Lower body of a robotic pool cleaner, carrying everything else. Datum: x across and y along from the middle, z from the pool floor, in mm.

- Motor unit: feet at (±138, ±58), z 78.
- Two filters, 250 × 52, centred at y ±85, seat z 30. Intakes 120 × 18 at (-55, 88) and (55, -88).
- Suction hood: z 96, screws (±141, ±135).
- Rollers: 12 mm stubs at y ±175, z 45, entering from below; bushes at x ±197 to ±204.
- Each side: drive at y 0, z 143; guide wheels on 25 mm posts at y ±63, z 126; cheek screws at (y, z) = (±62, 158), (±96, 110).
- Left side: gear on a 16 mm post, y 0, z 81.5.
- Centre brush: axis z 26, 24 × 5 bearings at x ±150.
- Drain flaps: 64 mm, at (92, 82), (-92, -82).
- Side panels: bear at x ±180, screws at (y, z) = (±63, 126), (±126, 45). Foam side floats: on pegs at (y, z) = (±74, 46).
- Bumper strips: z 96, screwed from below at x 0, ±58, ±90, y ±135. The screws at x 0 also hold the rollers' centre supports.
- Lifting by the cable pulls one side's cheek screws up with 150 N.
- Chlorinated water, shaded. Clear 10 mm drain covers.
- 20,000 a year.

Everything is placed from this piece, so I make it one ABS moulding: a tub with its core inside, its cavity below and a slide at each side. ABS is tough, and the shade spares it the sun.

The floor is 3 mm thick, 16 mm above the pool floor. The side walls taper from 3.8 mm at the floor to about 2.3 mm, which lets the deep core out. They rise to z 176 in the middle, where the drive and cheeks need them. Lifting puts under 40 N on each cheek screw.

A tunnel across the floor houses the brush, with half seats for its bearings. At each corner a hollow arm reaches out to x 202. Its keyhole, 18 mm round with a 12.8 mm slot below, lets a roller stub in from underneath before a bush closes it. The guide posts are hollow, with a screw boss inside. Ramped horns lead each filter onto its seat. Ribs and upstands at the rim keep the hood's walls from being drawn in.

CAD program (CadQuery, mm):

```python
"""Chassis."""

import math
import cadquery as cq

DRAFT = 0.6
WALL = 3.0
SKIN = 2.5
PILOT = 3.0  # for thread-forming screws 3.9
CLEAR = 4.3
BOSS = 8.0
AXLE_Y, AXLE_Z = 175, 45
TRACK_X = 174
TRACK_WIDTH = 22
DRIVE_Z = 143
GUIDE_Y = 63
GUIDE_Z = 126
GUIDE_POST = 25
MODULE, PULLEY_TEETH, GEAR_TEETH, PINION_TEETH = 3, 14, 27, 10
GEAR_X = 164.5
GEAR_POST = 16
GEAR_HUB_END = GEAR_X + 21
GEAR_Z = DRIVE_Z - MODULE * (PULLEY_TEETH + GEAR_TEETH) / 2
BRUSH_Z = GEAR_Z - MODULE * (GEAR_TEETH + PINION_TEETH) / 2
BRUSH_BEARING_X = 150
BRUSH_CAP_Y = 19
BRUSH_BEARING = (15, 24, 5)  # 6802
RETAINER_X = 199.5
TUB_X, TUB_Y, FLOOR_Z, DECK_Z = 160, 125.2, 16, 96
ARM_Y, ARM_X, ARM_FACE = 135.4, 199, 202
SIDE_TOP = 176
POST_END = 180  # where the side panel's bosses bear
INTAKE_X, INTAKE_LENGTH, INTAKE_WIDTH, INTAKE_SHIFT = -55, 120, 18, 3
DRAIN_X, DRAIN_Y, DRAIN_D = 92, 82, 64
SIDE_FLOAT_Y, SIDE_FLOAT_Z = 74, 46
CHEEK_SCREWS = [(s * y, z) for y, z in ((62, 158), (96, 110)) for s in (-1, 1)]
BUMPER_SCREW_Y, BUMPER_SCREW_X = 135, (-90, -58, 58, 90)
ARM_SCREW_Y = 126
CHEEK_X = 167.5
FILTER_X = 125
FILTER_Y = 85
FILTER_Z = 30
FILTER_DEPTH = 48
FILTER_RIBS = (-122, 36, 122)
FILTER_PLAY = 0.8
HOOD_FOOT = [(156.9, 124.8, 3), (153.9, 129.3, 3)]
HOOD_SCREWS = [(sx * 141, sy * 135) for sx in (-1, 1) for sy in (-1, 1)]
HOOD_RIB_Y = (-95, -42, 42, 95)
BOX_Z = 78
BOX_FEET = [(sx * 138, sy * 58) for sx in (-1, 1) for sy in (-1, 1)]
SLOPE = math.tan(math.radians(DRAFT))


def mirrored(half):
    """A whole outline from the corners of its right half."""
    return list(half) + [(-c[0], *c[1:]) for c in reversed(half) if c[0]]


def rect(u0, u1, v0, v1, radius=0):
    return [(u0, v0, radius), (u1, v0, radius), (u1, v1, radius), (u0, v1, radius)]


def corners_of(corners):
    """Each corner with its radius and the directions to the one before and the one after."""
    points = [cq.Vector(*c[:2]) for c in corners]
    for k, (p, c) in enumerate(zip(points, corners)):
        yield p, c[2] if len(c) > 2 else 0, (points[k - 1] - p).normalized(), (points[(k + 1) % len(points)] - p).normalized()


def inset(corners, by):
    """The outline moved inward, with its radii kept concentric."""
    sense = math.copysign(1, sum(a[0] * b[1] - b[0] * a[1] for a, b in zip(corners, corners[1:] + corners[:1])))
    moved = []
    for p, radius, back, on in corners_of(corners):
        n0, n1 = cq.Vector(back.y, -back.x) * sense, cq.Vector(-on.y, on.x) * sense
        q = p + (n0 + n1) * (by / (1 + n0.dot(n1)))
        moved.append((q.x, q.y, radius and max(radius - by * math.copysign(1, n0.dot(on)), 0.3)))
    return moved


def sketch(corners, along="z", at=0.0):
    """A closed wire from corners (u, v) or (u, v, radius), square to an axis. Coordinates are (y, z) or (x, y)."""
    bends = []
    for p, radius, back, on in corners_of(corners):
        half = back.getAngle(on) / 2
        leg = radius / math.tan(half)
        bends.append((p + back * leg, p + (back + on).normalized() * (radius / math.sin(half) - radius) if radius else None, p + on * leg))
    path = cq.Workplane({"x": "YZ", "z": "XY"}[along]).workplane(offset=at).moveTo(bends[0][0].x, bends[0][0].y)
    for (_, middle, end), following in zip(bends, bends[1:] + bends[:1]):
        if middle is not None:
            path = path.threePointArc((middle.x, middle.y), (end.x, end.y))
        path = path.lineTo(following[0].x, following[0].y)
    return path.wire()


def lofted(rows, along="z"):
    """A loft through (place on the axis, outline) rows."""
    return cq.Solid.makeLoft([sketch(c, along, at).val() for at, c in rows], True)


def pad(corners, start, end, along="z", draft=DRAFT):
    """An outline extruded from start to end; it narrows on the way by the draft."""
    if draft:
        return lofted([(start, corners), (end, inset(corners, abs(end - start) * math.tan(math.radians(draft))))], along)
    return sketch(corners, along, start).extrude(end - start).solids().val()


def turned(profile, along="z", at=(0, 0)):
    """A (radius, height) profile revolved about an axis through a sketch point."""
    if along == "x":
        plane = cq.Plane(origin=(0, at[0], at[1]), xDir=(0, 1, 0), normal=(0, 0, -1))
    else:
        plane = cq.Plane(origin=(at[0], at[1], 0), xDir=(1, 0, 0), normal=(0, -1, 0))
    return cq.Workplane(plane).polyline(profile).close().revolve(360, (0, 0, 0), (0, 1, 0)).solids().val()


def post(d, start, end, along="z", at=(0, 0), draft=DRAFT):
    """A round boss or core pin of diameter d at its start."""
    r = d / 2 - abs(end - start) * math.tan(math.radians(draft))
    return turned([(0, start), (d / 2, start), (r, end), (0, end)], along, at)


def hole(d, mouth, floor, along="z", at=(0, 0), lead=0.4, draft=0):
    """A hole with a lead-in at its mouth."""
    r, way = d / 2 - abs(floor - mouth) * math.tan(math.radians(draft)), math.copysign(lead, floor - mouth)
    return turned([(0, mouth), (d / 2 + lead, mouth), (d / 2, mouth + way), (r, floor), (0, floor)], along, at)


def pilot(mouth, floor, along="z", at=(0, 0)):
    """The cored hole for a thread-forming screw."""
    return hole(PILOT + 0.1, mouth, floor, along, at, 0.3, 0.55)


def polar(r, degrees):
    return r * math.cos(math.radians(degrees)), r * math.sin(math.radians(degrees))


def sector(r0, r1, span, web, start, end):
    """An opening between two radii and two spokes, about the +x axis."""
    a0, a1 = [span / 2 - math.degrees(math.asin(web / 2 / r)) for r in (r0, r1)]
    return (
        cq.Workplane("XY", origin=(0, 0, start))
        .moveTo(*polar(r0, -a0))
        .threePointArc((r0, 0), polar(r0, a0))
        .lineTo(*polar(r1, a1))
        .threePointArc((r1, 0), polar(r1, -a1))
        .close()
        .extrude(end - start)
        .solids()
        .val()
    )


def both(shape, plane="YZ"):
    return [shape, shape.mirror(plane)]


def pair(shape):
    return [shape, shape.rotate((0, 0, 0), (0, 0, 1), 180)]


def solids(shapes):
    """Several shapes on one stack, to join or cut together."""
    return cq.Workplane().newObject(shapes).solids()


def gear_post_radius(x):
    return GEAR_POST / 2 - (x - GEAR_X) * SLOPE


SIDE_PEG = rect(-1.5, 1.5, -13, 13)
TUNNEL = mirrored([(34.4, FLOOR_Z - 5), (33, BRUSH_Z + 33, 32)])  # over the centre brush


def wheel_bay(top):
    return pad(rect(-ARM_X, ARM_X, ARM_Y, 300), FLOOR_Z - 6, top)


def tub_room():
    return pad(rect(-TUB_X + 3.8, TUB_X - 3.8, -TUB_Y + WALL, TUB_Y - WALL, 3), FLOOR_Z + WALL, 200, draft=-0.55)


def intake(grow, start):
    y = FILTER_Y + INTAKE_SHIFT
    return pad(inset(rect(INTAKE_X - INTAKE_LENGTH / 2, INTAKE_X + INTAKE_LENGTH / 2, y - INTAKE_WIDTH / 2, y + INTAKE_WIDTH / 2, 2), -grow), start, FILTER_Z)


def chassis_holes():
    """What the side slides pierce in the +x wall."""
    return [hole(20, TUB_X + 2, TUB_X - 5, "x", (0, DRIVE_Z))] + [pilot(CHEEK_X, TUB_X - 5, "x", at) for at in CHEEK_SCREWS]


floor, seat_x, (_, seat_d, seat_width) = FLOOR_Z + WALL, BRUSH_BEARING_X, BRUSH_BEARING
caps = [(sx * seat_x, sy * BRUSH_CAP_Y) for sx in (-1, 1) for sy in (-1, 1)]
cradle = FILTER_DEPTH / 2 + 2 + FILTER_PLAY


def horn(section, near, foot):
    """Its ramp leads a filter onto its seat."""
    return lofted([(z, inset(section(near + ramp, near + 3.8), (z - FILTER_Z) * SLOPE)) for z, ramp in ((foot, 0), (FILTER_Z + 8, 0), (FILTER_Z + 14, 2.5))])


brush_room = (
    cq.Workplane(obj=pad(inset(TUNNEL, WALL), -TUB_X, TUB_X, "x", 0))
    .intersect(solids([pad(rect(-TUB_X + 2.7, TUB_X - 2.7, -50, 50), FLOOR_Z - 2, 70)]))
    .cut(solids(both(pad(rect(seat_x - 1.7, seat_x + 1.7, -40, 40), 60, BRUSH_Z)) + [post(BOSS + 0.6, 60, BRUSH_Z, at=at) for at in caps]))
    .union(solids(both(post(seat_d, seat_x - seat_width / 2, seat_x + seat_width / 2, "x", (0, BRUSH_Z), 0))))
    .union(solids([pilot(BRUSH_Z, BRUSH_Z + 22, at=at) for at in caps]))
    .union(solids(both(pad(mirrored([(8.6, FLOOR_Z - 1), (8.2, BRUSH_Z + 8.2, 8)]), TUB_X - 5, TUB_X, "x", 0))))
    .union(solids(both(post(3, BRUSH_Z + 29, BRUSH_Z + 34, at=(100, 0), draft=0))))  # let the air out of the tunnel
)

# what stands out of the side wall at one end
tip = GUIDE_POST / 2 - (RETAINER_X - TRACK_X) * SLOPE
corner = (
    cq.Workplane(obj=pad([(104, 27, 3), (183, 27, 6), (191, 38, 6), (191, 52, 8), (178, 64, 20), (136, 72, 10), (104, 72, 3)], TUB_X, ARM_FACE, "x"))
    .union(solids([pad(rect(26, 140, FLOOR_Z, floor + 0.2), TUB_X, TRACK_X + TRACK_WIDTH, "x")]))
    .cut(solids([wheel_bay(DECK_Z)]))
    .cut(solids([pad(rect(106.8, 133, 29.8, 69.2, 1), ARM_FACE, TUB_X, "x")]))
    .cut(solids([post(18, ARM_FACE, ARM_X - 2, "x", (AXLE_Y, AXLE_Z)), pad(rect(AXLE_Y - 6.4, AXLE_Y + 6.4, 20, AXLE_Z), ARM_FACE, ARM_X - 2, "x")]))
    .union(solids([turned([(9.4, TUB_X), (13.7, TUB_X), (13.55, TRACK_X - 0.4), (GUIDE_POST / 2, TRACK_X - 0.4), (tip, RETAINER_X - 0.5), (tip - 0.5, RETAINER_X), (9.95, RETAINER_X)], "x", (GUIDE_Y, GUIDE_Z))]))
)
for at in ((GUIDE_Y, GUIDE_Z), (ARM_SCREW_Y, AXLE_Z)):
    corner = corner.union(solids([post(BOSS + 0.6, TUB_X, POST_END, "x", at)])).cut(solids([pilot(POST_END, TUB_X + 1, "x", at)]))
corner = corner.union(solids([pad([(SIDE_FLOAT_Y + u, SIDE_FLOAT_Z + v) for u, v, _ in SIDE_PEG], TUB_X, TUB_X + 25, "x")]))

# what stands on the floor under one filter
end = (
    cq.Workplane(obj=intake(SKIN, floor))
    .union(solids([pad(rect(x - 1, x + 1, FILTER_Y - cradle - 4, TUB_Y - 2), floor - 0.5, FILTER_Z) for x in FILTER_RIBS]))
    .union(solids([horn(lambda a, b: rect(x - 0.85, x + 0.85, *sorted((FILTER_Y + s * a, FILTER_Y + s * b))), cradle, FILTER_Z) for x in FILTER_RIBS[::2] for s in (-1, 1)]))
    .union(solids(both(horn(lambda a, b: rect(a, b, FILTER_Y + 10, FILTER_Y + 13), FILTER_X + FILTER_PLAY, floor - 0.5))))
)

# ribs and upstands keep the suction hood's walls from being drawn in
hood_parts = []
for y in HOOD_RIB_Y:
    hood_parts += both(pad(rect(149.5, TUB_X - 1.5, y - 1.7, y + 1.7), floor - 0.5, DECK_Z))
    hood_parts += both(pad(rect(150.35, 153.8, y - 0.85, y + 0.85), DECK_Z, DECK_Z + 5))
hood_parts += pair(pad(rect(-148, 148, TUB_Y - 1.9, HOOD_FOOT[1][1] - SKIN - 0.3), DECK_Z, DECK_Z + 4, draft=3))
hood_parts += [post(BOSS + 0.4, DECK_Z - WALL, DECK_Z - 13.5, at=at) for at in HOOD_SCREWS]
hood_seat = solids(hood_parts).combine()

gap = sector(9, DRAIN_D / 2 - 5, 60, 4, FLOOR_Z, floor)
drain = [gap.rotate((0, 0, 0), (0, 0, 1), 60 * k) for k in range(6)] + [hole(5, FLOOR_Z, floor, lead=0.3)]

post_end = GEAR_HUB_END + 8
gear_post = turned(
    [(5.1, TUB_X), (9.2, TUB_X), (9.1, GEAR_X - 0.3), (gear_post_radius(GEAR_X - 0.3), GEAR_X - 0.3), (gear_post_radius(post_end - 0.6), post_end - 0.6), (7.1, post_end), (5.5, post_end)],
    "x", (0, GEAR_Z)).mirror("YZ")
tunnel = cq.Workplane(obj=pad(TUNNEL, -TUB_X + 2, TUB_X - 2, "x", 0)).intersect(solids([pad(rect(-TUB_X, TUB_X, -50, 50), FLOOR_Z + 1, 70, draft=0)]))

chassis = (
    cq.Workplane(obj=pad(mirrored([(148, FLOOR_Z), (148, DECK_Z), (TUB_Y - 7, DECK_Z), (112, 120), (76, 168), (45, SIDE_TOP)]), -TUB_X, TUB_X, "x", 0))
    .cut(solids(pair(pad(rect(-TUB_X + 2.3, TUB_X - 2.3, TUB_Y, 300), FLOOR_Z - 6, DECK_Z - WALL)) + pair(wheel_bay(DECK_Z - WALL))))
    .cut(solids([tub_room()]))
    .union(tunnel)
    .union(solids(pair(end.val()) + [post(12.5, floor, BOX_Z, at=at) for at in BOX_FEET] + hood_seat.vals()))
    .cut(brush_room)
    .union(solids([side for part in both(corner.val(), "XZ") for side in both(part)]))
    .union(solids(both(post(26, TUB_X, TUB_X + 2, "x", (0, DRIVE_Z))) + [s for at in CHEEK_SCREWS for s in both(post(BOSS + 0.6, TUB_X, CHEEK_X, "x", at))]))
    .union(solids([gear_post]))
    .cut(solids([s for h in chassis_holes() for s in both(h)] + pair(intake(0, FLOOR_Z)) + [s for part in drain for s in pair(part.translate(cq.Vector(DRAIN_X, DRAIN_Y, 0)))]))
    .cut(solids([post(7.4, FLOOR_Z, BOX_Z - 19, at=at) for at in BOX_FEET] + [pilot(BOX_Z, BOX_Z - 16.5, at=at) for at in BOX_FEET]))
    .cut(solids([post(CLEAR, DECK_Z - WALL, DECK_Z, at=(x, s * BUMPER_SCREW_Y), draft=0) for x in (0, *BUMPER_SCREW_X) for s in (-1, 1)]))
    .cut(solids([pilot(DECK_Z, DECK_Z - 11.5, at=at) for at in HOOD_SCREWS]))
)

result = chassis
```
